This arm joins a toaster's knob, outside the shell, to a plastic slider inside, and travels 72 mm up and down with them. Measure outward from the slider's face, upward from its lower screw, and sideways from the shell's slot. The slider has two ST2.9 bosses at heights 0 and 15, both 9.5 mm to one side; its face ends at height 19.5. The shell's slot is 5 mm wide and 20 to 25 mm out. A wall over the electronics reaches up to height −6.5 when the arm is down. The knob's socket starts 28.5 mm out and is 13 mm deep, 2 mm wide and 5 mm high, from −4.5 to 0.5. Its floor then rises by 1 mm to a springy tongue, which ends 9.4 mm inside and needs an edge to catch. Hands press with up to 25 N, 44.5 mm out. 200,000 a year.

The push bends a thin arm that must pass a narrow slot. I stand 2 mm galvanised steel on edge, which leaves 1.5 mm on each side in the slot. A progressive die cuts the profile and makes one 90° bend for the foot.

The arm is 5 mm high at the slot, where 25 N × 20 mm = 500 N·mm gives 60 MPa, well below this steel's yield. Inward it deepens to 24 mm at the foot, because the moment keeps growing. About 1,075 N·mm arrives there, which the upper screw resists with some 55 N, levering over the foot's lower edge.

The underside stays 2 mm above the electronics' wall. Inside the knob it steps up by 1 mm to follow the socket's floor. A barb 0.45 mm high behind the tongue's end then keeps the knob on, and its sloped nose lets the knob push on without a tool. Tumbling takes the burrs off the edges.

The model, in CadQuery:

```python
"""Lever. The arm that carries the knob; its foot is screwed to the slider.

Drawn where it stands in the toaster when down: x points outward, with the slider's face at 156.5;
z points up, with the lower screw at 66.5; y = 0 is the middle of the shell's slot.
"""

import cadquery as cq

SCREW_CLEAR = 3.4
LOST_MOTION = 9
YOKE_T = 2
YOKE_Z = (16, 97)
SLIDER_X, SLIDER_T, SLIDER_Z = 154.1, 2.4, (YOKE_Z[0] + YOKE_T, YOKE_Z[1] - YOKE_T - LOST_MOTION)
LEVER_T, LEVER_SCREWS, ARM_Z, ARM_H, ARM_STEP, ARM_END, BARB_X, BARB_H = 2, ((9.5, 66.5), (9.5, 81.5)), 62, 5, 1, 198, 194.5, 0.45
GUARD_X = 185

x, top, neck, head = SLIDER_X + SLIDER_T + LEVER_T / 2, SLIDER_Z[1], ARM_Z + ARM_STEP, ARM_Z + ARM_H
half, bend, foot_end = LEVER_T / 2, 1.5 * LEVER_T, LEVER_SCREWS[0][0] + 5

arm = (
    cq.Workplane("XZ")
    .polyline([
        (x + 4, ARM_Z), (GUARD_X + 1.8, ARM_Z), (GUARD_X + 3, neck), (BARB_X, neck), (BARB_X, neck - BARB_H), (BARB_X + 1, neck - BARB_H),
        (ARM_END, neck + 0.5), (ARM_END, head - 0.7), (ARM_END - 1, head), (GUARD_X - 4, head), (x + 13, head + 2), (x + 6, top), (x + 4, top),
    ])
    .close()
    .extrude(LEVER_T / 2, both=True)
)

# Bent sheet, with inside radius LEVER_T
foot = (
    cq.Workplane("XY", origin=(0, 0, ARM_Z))
    .moveTo(x + 5, -half)
    .lineTo(x + bend, -half)
    .tangentArcPoint((x - half, bend), relative=False)
    .lineTo(x - half, foot_end)
    .lineTo(x + half, foot_end)
    .lineTo(x + half, bend)
    .tangentArcPoint((x + bend, half), relative=False)
    .lineTo(x + 5, half)
    .close()
    .extrude(top - ARM_Z)
)

screws = (
    cq.Workplane("YZ", origin=(x, 0, 0))
    .pushPoints(LEVER_SCREWS)
    .circle(SCREW_CLEAR / 2)
    .extrude(LEVER_T, both=True)
)

result = arm.union(foot).cut(screws)
```
